- Purpose: keep hair and dust out of the gears that drive a vacuum's brush roller, and steady the outer end of one gear pin.
- Coordinates in millimetres from the roller's axis: x forward, y up, z outward.
- The open gear case ends at z 12.6. At z 0 its wall wraps circles of radius 14.4 at (0, 0), 19 at (15.9, 7.4) and 13.8 at (34.9, 16.3). Its outside tapers by 0.7°, so the rim is 0.15 smaller all round, and 1.45 thick.
- Its screw posts, for 2.2 screws, are at (-12, 10.5), (4.5, 24) and (34.5, -2.5).
- A fixed steel pin of 2 diameter at (15.9, 7.4) ends at z 14. The gear turning on it ends at z 11.9, hub and teeth alike, and must not creep outward. Its teeth reach 16.9 from the pin's axis.
- The motor's pinion and shaft reach z 12.
- When the roller jams, the pin's end pushes sideways with about 10 N.
- A wall stands at z 16.5; screw heads must clear it too.
- 200,000 a year.

Nothing turns in this cover; it only holds a fixed pin. Plain ABS is enough, moulded as a flat plate 1.6 mm thick. The plate ends at z 14.2, so low screw heads stay clear of the wall at 16.5.

The pin is the one place that needs more depth. A 4.6 mm boss there runs from z 12.1 to 15.1, with a blind 2.03 mm hole. Between the chamfers the pin bears over 1.4 mm: 10 N / (2 × 1.4) is 3.6 MPa. The boss's inner end stands 0.2 mm from the gear and stops it creeping. A chamfer helps the pin find its hole.

A lip 1 mm wide and 0.3 mm deep fits inside the rim with 0.1 mm of play. It centres the cover before screwing and makes a small step in the path of dust. It is that shallow because it reaches in to 16.3 mm from the pin's axis, 0.6 mm over the gear's tooth tips: a lip 0.5 mm deep would end at z 12.1 like the boss, and the teeth could rub on it when the gear creeps out. This one ends at z 12.3; the teeth have 0.4 mm, and the boss alone stops the gear. The plate's edge is drawn 0.15 mm inside the case's outline at z 0, which brings it flush with the tapered rim, with nothing to spare. Three 2.5 mm holes pass the screws.

The model, in FreeCAD:

```python
"""Roller case cover."""

import math
import FreeCAD as App
import Part
from FreeCAD import Vector


def polar(r, angle, about=(0, 0)):
    return about[0] + r * math.cos(math.radians(angle)), about[1] + r * math.sin(math.radians(angle))


ORIGIN = (0, 0)
THIN = 1.6
SMALL_BOSS = 4.8
SMALL_CLEAR = 2.5
PIN_HOLE = 2.03
LEAD_IN = 0.3
ROLLER_STAGES = [(0.7, 13, 47), (1, 12, 23)]


def lay_out(stages, directions):
    """Centre of each shaft of a train, from the output back to the motor."""
    shafts = [ORIGIN]
    for (module, pinion, wheel), way in zip(stages[::-1], directions):
        shafts.append(polar(module * (pinion + wheel) / 2, way, shafts[-1]))
    return shafts


ROLLER_WAY = 25
_, ROLLER_GEAR_AT, ROLLER_MOTOR_AT = lay_out(ROLLER_STAGES, (ROLLER_WAY, ROLLER_WAY))
ROLLER_LOBES = [(ORIGIN, 14.4), (ROLLER_GEAR_AT, 19), (ROLLER_MOTOR_AT, 13.8), (ROLLER_GEAR_AT, 19)]
ROLLER_SCREWS, ROLLER_SPLIT = [(-12, 10.5), (4.5, 24), (34.5, -2.5)], 12.6


def discs(d, points, z0, z1):
    return [Part.makeCylinder(d / 2, z1 - z0, Vector(x, y, z0)) for x, y in points]


def hull(lobes, inset, z0, z1):
    """A band round circles (centre, radius) that are listed anticlockwise, filled from z0 to z1."""
    pairs = list(zip(lobes, lobes[1:] + lobes[:1]))
    normals = [math.degrees(math.atan2(b[1] - a[1], b[0] - a[0]) - math.acos((ra - rb) / math.dist(a, b))) for (a, ra), (b, rb) in pairs]
    edges = []
    for ((a, ra), (b, rb)), before, after in zip(pairs, normals[-1:] + normals, normals):
        middle = before + (after - before) % 360 / 2
        start, mid, end = (Vector(*polar(ra - inset, angle, a), z0) for angle in (before, middle, after))
        edges.append(Part.Arc(start, mid, end).toShape())
        edges.append(Part.LineSegment(end, Vector(*polar(rb - inset, after, b), z0)).toShape())
    return Part.Face(Part.Wire(edges)).extrude(Vector(0, 0, z1 - z0))


def lead_in(d, points, z, way):
    """A chamfer at the mouth of holes that run from z upward (1) or downward (-1)."""
    r, depth = d / 2 + LEAD_IN, 1.5 * LEAD_IN
    return [Part.makeCone(r, r - depth, depth, Vector(x, y, z), Vector(0, 0, way)) for x, y in points]


def locating_lip(lobes, z):
    # shallower than the pin's boss, to clear the gear's teeth
    return hull(lobes, THIN + 0.1, z - 0.3, z).cut(hull(lobes, THIN + 1.1, z - 0.3, z))


cover = hull(ROLLER_LOBES, 0.15, ROLLER_SPLIT, ROLLER_SPLIT + THIN)
cover = cover.multiFuse(discs(SMALL_BOSS - 0.3, ROLLER_SCREWS, ROLLER_SPLIT, ROLLER_SPLIT + THIN)).removeSplitter()
cover = cover.fuse(locating_lip(ROLLER_LOBES, ROLLER_SPLIT))
cover = cover.multiFuse(discs(4.6, [ROLLER_GEAR_AT], ROLLER_SPLIT - 0.5, ROLLER_SPLIT + THIN + 0.9)).removeSplitter()

tools = discs(PIN_HOLE, [ROLLER_GEAR_AT], ROLLER_SPLIT - 0.5, 14.1)
tools += lead_in(PIN_HOLE, [ROLLER_GEAR_AT], ROLLER_SPLIT - 0.5, 1)
tools += discs(SMALL_CLEAR, ROLLER_SCREWS, ROLLER_SPLIT, ROLLER_SPLIT + THIN)
for tool in tools:
    cover = cover.cut(tool)

result = cover.removeSplitter()
Part.show(result)
```
